The sliding half of a clothes rail's height-adjustable upright. Heights are from the floor of the fixed tube in which it runs.

- A 6 mm high plug under its lower end lands at 0 at the lowest setting. The plug's spigot has an 18.4 mm core and soft fins, 21.4 mm across.
- It slides through a 22.3 mm plastic bore starting at 840.5 mm, and a soft collet made for a 22 mm tube clamps it above.
- Its top end goes 43.5 mm into a tee. The lock below the tee reaches 884 mm when slack, and 20 mm must stay free for fingers.
- A clip-on stop ring, 9 mm high with two opposite 4.8 mm pips at mid-height, meets the underside of the bore at full height. The rise must be at least 600 mm, with 150 mm of tube still below the bore.
- Load: 100 N down, plus sway; the rack must stay light.
- Visible, and sometimes near damp laundry. 200,000 a year.

A coat would be scraped off where this tube slides, so I use welded stainless tube, sawn and polished. The 22 mm outside suits bore and collet. A 0.6 mm wall keeps it to about 0.3 kg and leaves a 20.8 mm bore, in which the plug's fins bend by 0.3 mm a side.

Finger room sets the length. At the lowest setting the tube starts at 6 mm, and the tee's lower edge must stay above 884 + 20 = 904 mm. That asks for at least 904 + 43.5 - 6 = 941.5 mm; I take 945 mm.

The stop ring's position divides the rest between travel and overlap. A 5 mm cross hole, 164 mm above the lower end, gives a rise of 840.5 - 4.5 - 170 = 666 mm and leaves 168 mm of tube below the bore. The hole goes straight through both walls, one drilling for both pips. Polishing takes off its burrs outside; those inside touch nothing, as the plug's spigot goes up only 16 mm. The sawn ends must be deburred inside too, or they shave the plug's fins.

CAD program (OpenSCAD, mm):

```openscad
// Inner upright, its lower end on z = 0: at the lowest setting, 6 mm above the fixed tube's floor.
// RAIL_Z and COLLAR_Z are heights from the ground, with the rail set 51 mm above its lowest.

$fn = 96;

RAIL_Z = 1070;
COLLAR_Z = 862;
RISE = 615; // from that setting up to the full height of 1700 above the ground
INNER_D = 22;
TUBE_WALL = 0.6;
INNER_L = 945; // its plug lands while a finger still fits between tee and lock
TEE_D = 29;
COLLAR_SOCKET = 32;
RING_H = 9;
PIP_D = 5;
OUTER_TOP = COLLAR_Z + COLLAR_SOCKET;
INNER_Z = RAIL_Z - TEE_D / 2 - INNER_L;
INNER_HOLE = OUTER_TOP - RISE - RING_H / 2 - INNER_Z;

module body() {
    linear_extrude(INNER_L)
        difference() {
            circle(d = INNER_D);
            circle(r = INNER_D / 2 - TUBE_WALL);
        }
}

// for the stop ring's pips
module pip_holes() {
    translate([0, 0, INNER_HOLE])
        rotate([0, 90, 0])
            cylinder(d = PIP_D, h = 2 * INNER_D, center = true);
}

difference() {
    body();
    pip_holes();
}
```
